Design one half of a ring that turns with a robot's forearm and seals it to the elbow's fixed cover. The halves are fitted round the assembled joint; 400 halves a year.

All distances run outward along the joint's axis from the elbow housing's front face.
- Turning hub: 94 mm across, from 3 to 9 mm.
- Turning forearm cover: its end face is at 9 mm, 125 to 129.8 mm across. It will be sealed to your part.
- Fixed elbow cover: its end face is at 6.6 mm, with the same diameters.
- Fixed channel inside that cover: it opens toward the axis at 98.8 mm diameter. The groove runs from 1.8 to 4.8 mm and its floor is 121.4 mm across. The channel is in halves too, which are fitted over your part before the elbow cover goes on.

The joint turns ±160°. The arm may brush a 10 kV line in rain, so the way from outside to metal should be 32 mm or longer.

Length of path is the main demand, and the fixed channel offers it. A fin 1.8 mm thick and 120.2 mm across runs in the groove with 0.6 mm free on every side. Anything creeping in must go down, up and down again, three radial legs of about 13, 11 and 11 mm. The groove is packed with insulating grease.

The part is pressed from EPDM, which insulates, weathers well and lets a lip be moulded on. A band with a bore of 94.1 mm is bonded to the hub. The halves must also be bonded to each other, all over their end faces: a dry seam would be a straight way of only 18 mm from the rim to the hub.

A second fin, from 7.2 to 9 mm, covers the gap outside. Its back lies against the forearm's cover, to be bonded there, and its rim is flush at 129.8 mm. On its front a small lip stands 1 mm high. The gap to the elbow cover's end is 0.6 mm, so the lip is pressed by 0.4 mm and keeps out rain with little drag.

CAD program (OpenSCAD, mm):

```openscad
// Elbow boot. Half of the EPDM boot on an elbow's output. Its inner fin runs in the mouth ring (the fixed channel), packed with insulating grease,
// and the lip of its outer fin on the end of the elbow's cover. z runs outward along the joint's axis; the elbow housing's front face is at z = 63.
// hub, end: radius and end of what a wrist's boot has beyond that fin; undef here.

$fn = 240;

GLUE = 0.1;
LEAD_IN = 0.5;

hub_outside = 94;

// of the boots between the covers; how far their lips are pressed
FIN = 1.8;
FIN_GAP = 0.6;
LIP = 0.4;

barrel = 121;  // housing: outside
front = 63;
fins = [for (k = [0:3]) front + k * (FIN + FIN_GAP)];  // the mouth ring's and the boot's in turn

COVER_WALL = 2.4;
COVER_GAP = 2;  // to faces that stay as cast, which stray by up to 1.5 under 0.13 of coat

hub = undef;
end = undef;

bore = (hub_outside + GLUE) / 2;
r = hub_outside / 2 + FIN;
rim = barrel / 2 + COVER_GAP;
foot = fins[0];
inner = fins[1];
outer = fins[3];
tip = rim - FIN - FIN_GAP;
edge = rim + COVER_WALL;

lip = [
    [rim + 0.4, outer],
    [rim + 1.2, outer - FIN_GAP - LIP],
    [rim + 1.5, outer - FIN_GAP - LIP],
    [edge - 0.5, outer]
];
top = hub ? [[hub, outer + FIN], [hub, end], [bore, end]] : [[bore, outer + FIN]];

rotate_extrude(angle = 180)
    polygon(concat(
        [
            [bore, foot + 0.2],
            [r, foot + 0.2],
            [r, inner],
            [tip, inner],
            [tip, inner + FIN],
            [r, inner + FIN],
            [r, outer]
        ],
        lip,
        [
            [edge, outer],
            [edge, outer + FIN - LEAD_IN],
            [edge - LEAD_IN, outer + FIN]
        ],
        top
    ));
```
